- Sets the sideways position of a robot's arm between two gear reducers, one sleeve at each end.
- It sits on the reducer's 14 mm output shaft. Datum: the reducer's mounting face, measured along the shaft.
- The shaft has a 20 mm shoulder at 6 mm; its key begins at 12 mm.
- The end of the arm's 25 mm hub journal stands at 12 mm.
- On one side a ball bearing sits on that journal, its inner ring 25 × 30 mm and ending 0.5 mm short of the journal's end. It must not slide off.
- The reducer's fixed pilot ends at 5 mm.
- Sleeve, shaft and hub turn together. Only light side forces act.
- 600 a year.

The gap between shoulder and journal is 12 − 6 = 6 mm, and that is the sleeve's length. It is the one size that matters, as it places the arm.

The outside is 28 mm. That is 1.5 mm a side over the journal, enough to shut the bearing's inner ring in, and it stays inside the ring's 30 mm, so it can't touch the seal. The sleeve stops 1 mm short of the reducer's fixed pilot.

The bore is 14.25 mm, loose on the shaft, because the sleeve only spaces and needn't centre anything. The key starts where the sleeve ends, so the bore stays round with no keyway.

It is turned and parted from stainless 303 bar, which cuts freely and needs no plating that would change the length. Small chamfers keep burrs off the end faces.

The part in FreeCAD (millimetres):

```python
"""Hub sleeve. Its end at the hub's journal is z = 0, 12 mm from the reducer's mounting face, and z runs toward that face.
CHEEK_OUT is the mounting face and ELBOW_END the journal's end, both measured from the middle of the arm."""

import FreeCAD as App
import Part
from FreeCAD import Vector

MAIN_BEARING = (12, 32, 10, 34.5, 18.5, 2.5)  # F6201 at the arm's elbow; the hub's journal ends level with its outer face
GEAR_PILOT_DEPTH = 5
CHEEK_IN = 48
CHEEK_THICK = 11.5
CHEEK_OUT = CHEEK_IN + CHEEK_THICK
UPPER_IN = 40
HUB_SHOULDER = 28
ELBOW_END = UPPER_IN - MAIN_BEARING[5] + MAIN_BEARING[2]
HUB_SLEEVE_BORE, HUB_SLEEVE = 14.25, CHEEK_OUT - GEAR_PILOT_DEPTH - 1 - ELBOW_END  # from a hub to its shaft's shoulder


def rims(shape, diameter):
    """Circular edges of the given diameter."""
    return [e for e in shape.Edges if isinstance(e.Curve, Part.Circle) and abs(e.Curve.Radius - diameter / 2) < 1e-4]


def make_sleeve(bore, outside, length):
    sleeve = Part.makeCylinder(outside / 2, length)
    sleeve = sleeve.cut(Part.makeCylinder(bore / 2, length + 2, Vector(0, 0, -1)))
    sleeve = sleeve.makeChamfer(0.2, rims(sleeve, outside))
    return sleeve.makeChamfer(0.3, rims(sleeve, bore))


result = make_sleeve(HUB_SLEEVE_BORE, HUB_SHOULDER, HUB_SLEEVE)
Part.show(result)
```
